Spray mist must be kept from entering between a multicopter's canopy and the camera that looks out through its front. From the base plate's top face and the centre line, the camera is 72 mm wide and 36 mm high, with 2 mm bevels along its top edges, the notch in the canopy round it is 76 mm wide and 38 mm high, and on both sides of the camera a strip of foam 3 mm thick already lies on the plate. The seal goes on the canopy's inner face, which leans back by 5 degrees, and must let the canopy lift off and come down again over the camera; 200 are needed a year.

The gap is 2 mm wide on three sides of the camera, and the canopy comes down from above. That calls for an arch that is open below and soft enough to slide over the case. It is cut flat from 3 mm closed-cell foam, which takes up no water and follows the canopy's lean.

The opening is 71 mm wide, so the foam presses on each side of the camera by 0.5 mm. It is 32.5 mm high and starts on top of the 3 mm strip, which brings its upper edge to 35.5 mm, measured up the leaning face. That is 35.1 to 35.4 mm above the plate, so the foam presses on the camera's top by 0.6 to 0.9 mm.

The band is 12 mm wide. Past the notch this leaves about 9.5 mm of foam for glue on the canopy. The two feet stand on the strip, so the seal has no gap at its lower corners.

Both upper corners of the opening have 2 mm bevels, which press on the camera's by 0.8 to 1 mm. Square corners would let mist in, through a three-cornered hole 0.6 to 0.9 mm wide and high at each.

The model, in CadQuery:

```python
"""Camera seal, lying flat: x runs across from the centre line, y up the canopy's face from the top of the 3 mm strip."""

import cadquery as cq

CAMERA_SIZE = (32, 72, 36)
CAMERA_BEVEL = 2  # along its top edges
SEAL_T = 3
CAMERA_SEAL_W = 12
SEAL_GRIP = 0.5

window = CAMERA_SIZE[1] - 2 * SEAL_GRIP, CAMERA_SIZE[2] - SEAL_T - SEAL_GRIP
opening = (
    cq.Workplane("XY")
    .box(*window, SEAL_T, centered=(True, False, False))
    .edges("|Z and >Y")
    .chamfer(CAMERA_BEVEL)  # the window's upper corners
)
seal = (
    cq.Workplane("XY")
    .box(window[0] + 2 * CAMERA_SEAL_W, window[1] + CAMERA_SEAL_W, SEAL_T, centered=(True, False, False))
    .cut(opening)
)

result = seal
```
